- A gantry trolley of about 2.1 t, at up to 0.8 m/s, is stopped at the end of its runway by two rubber buffers. This part is what one buffer hits.
- Datum: the front face of a steel box post, 90 mm wide and 105 mm high. The buffer's axis is 48 mm above the post's foot.
- The buffer is 95 mm across at its base, with a rounded nose. First contact must come 190 mm in front of the datum.
- A separate contact plate, 10 mm thick and 90 x 45 mm, goes on the front, held by one M10 x 30 countersunk screw on the axis.
- Expected force: about 20 kN along the axis.
- Dusty hall; 24 pieces a year.

Taking the 10 mm plate from the 190 mm leaves a piece 180 mm long. I saw it from 90 mm round S235 bar: as wide as the post, and still 3 mm clear of the post's foot with its axis at 48 mm.

The force runs straight down the axis, so stress is not the issue: 20 kN on 6,360 mm² is about 3 MPa. Solid bar is chosen because the screw needs metal in the centre. A tube would want a welded plug before it could be tapped.

One M10 thread, 28 mm deep, is drilled in the front end. The screw reaches 20 mm into it, twice its diameter. The back end is left as sawn and welded to the post.

CAD program (build123d, mm):

```python
"""Far striker, drawn standing on its welded end: z = 0 is the post's front face, and z runs forward along the buffer's axis, which lies level in use."""

from collections import namedtuple
from math import radians, tan
from build123d import *

UP = (0, 0, 1)
DOWN = (0, 0, -1)
ON_BASE = (Align.CENTER, Align.CENTER, Align.MIN)
Section = namedtuple("Section", "w h wall", defaults=(0, 0))  # round (d), flat (w, h) or box (w, h, wall)
Bore = namedtuple("Bore", "at along d depth kind size", defaults=("plain", 0))  # kind: plain, blind, tap (size: fine pitch), ream, hone, seat (flat floor), sink (size: mouth)
TRAVEL = (-1780, 280)
END_TIE_Y = (1540, -2960)
STRIKER_POST = Section(90, 70, 6)
STRIKER = Section(90)
STRIKER_STRAP = Section(45, 10)
TUBE = Section(100, 160, 8)
TROLLEY_END = 960
CROSS_Y = TROLLEY_END - TUBE.w / 2
BUFFER_LENGTH = 85
BUFFER_POST = Section(80, 80, 8)
BUFFER_Y = CROSS_Y + BUFFER_POST.h / 2
STRIKER_REACH = [abs(y - end) - STRIKER_POST.h / 2 - BUFFER_Y - BUFFER_LENGTH for y, end in zip(END_TIE_Y, reversed(TRAVEL))]


def downward(points, top, d, depth, kind="plain", size=0):
    return [Bore((x, y, top), DOWN, d, depth, kind, size) for x, y in points]


FAR_STRIKER_LENGTH = STRIKER_REACH[0] - STRIKER_STRAP.h
FAR_STRIKER_HOLES = downward([(0, 0)], FAR_STRIKER_LENGTH, 10, 28, "tap")


def rod(d, length, at=(0, 0, 0), along=UP, mode=Mode.ADD):
    with Locations(Plane(origin=at, z_dir=along).location):
        Cylinder(d / 2, length, align=ON_BASE, mode=mode)


def drill(holes):
    for hole in holes:
        rod(hole.d, hole.depth, hole.at, hole.along, Mode.SUBTRACT)
        if hole.kind == "sink":
            with Locations(Plane(origin=hole.at, z_dir=hole.along).location):
                Cone(hole.size / 2, 1, hole.size / 2 - 1, align=ON_BASE, mode=Mode.SUBTRACT)


def section_of(section):
    w, h, wall = section
    with BuildSketch(mode=Mode.PRIVATE) as cut:
        if wall:
            RectangleRounded(w, h, 2 * wall)
            RectangleRounded(w - 2 * wall, h - 2 * wall, wall, mode=Mode.SUBTRACT)
        elif h:
            Rectangle(w, h)
        else:
            Circle(w / 2)
    return cut.sketch


section = STRIKER
length = FAR_STRIKER_LENGTH
holes = FAR_STRIKER_HOLES
mitres = (0, 0)

with BuildPart() as piece:
    spare = section.h if any(mitres) else 0
    extrude(Pos(0, 0, -spare) * section_of(section), length + 2 * spare)
    if spare:
        split(bisect_by=Plane((0, 0, 0), z_dir=(0, -tan(radians(mitres[0])), 1)), keep=Keep.TOP)
        split(bisect_by=Plane((0, 0, length), z_dir=(0, -tan(radians(mitres[1])), 1)), keep=Keep.BOTTOM)
    drill(holes)

result = piece.part
```
